We weld a 40 mm square aluminium tube, 2 mm thick, end-on to a 6 mm aluminium flange. It carries sensors over rough paving, and I do not want the joint to depend on the single weld round the tube. Please design a stiffener for the corner between them, one in the middle of each of the tube's four sides.

Measured from the corner: the flange extends 24 mm above and below the tube and 28 mm to each side. Along the tube, a cable grommet begins 65 mm from the flange on the lower side. The weld round the tube already fills the corner when the stiffener goes in.

The joint sees 34 N m sideways when someone knocks the sensors. Each machine has four such joints, so we need 640 stiffeners a year, all alike.

With 640 identical pieces, the simplest shape wins: a flat triangular plate, laser cut from 4 mm 5052 aluminium, which welds to both neighbours.

It rises 22 mm up the flange, so it fits all four sides and leaves 2 mm for the weld on the shorter ones. Two opposite gussets deepen the joint from 40 to 84 mm. Along the tube it runs 42 mm, which eases the load into the thin wall and ends 23 mm before the grommet.

The inner corner is cut off by 6 mm to clear the weld already there. The thin ends are 5 mm blunt, because a sharp tip would melt away under the torch.

If a pair took the full 34 N m alone, with 68 mm between their middles, each would carry 500 N. On the 16 x 4 mm that meets the flange this is about 8 MPa.

The model, in CadQuery:

```python
"""Arm gusset."""

import cadquery as cq

ARM_GUSSET = (42, 22)
SADDLE_T = 4


def gusset(width, height, thickness):
    return (
        cq.Workplane("XY")
        .polyline([(6, 0), (width, 0), (width, 5), (5, height), (0, height), (0, 6)])
        .close()
        .extrude(thickness)
    )


result = gusset(*ARM_GUSSET, SADDLE_T)
```
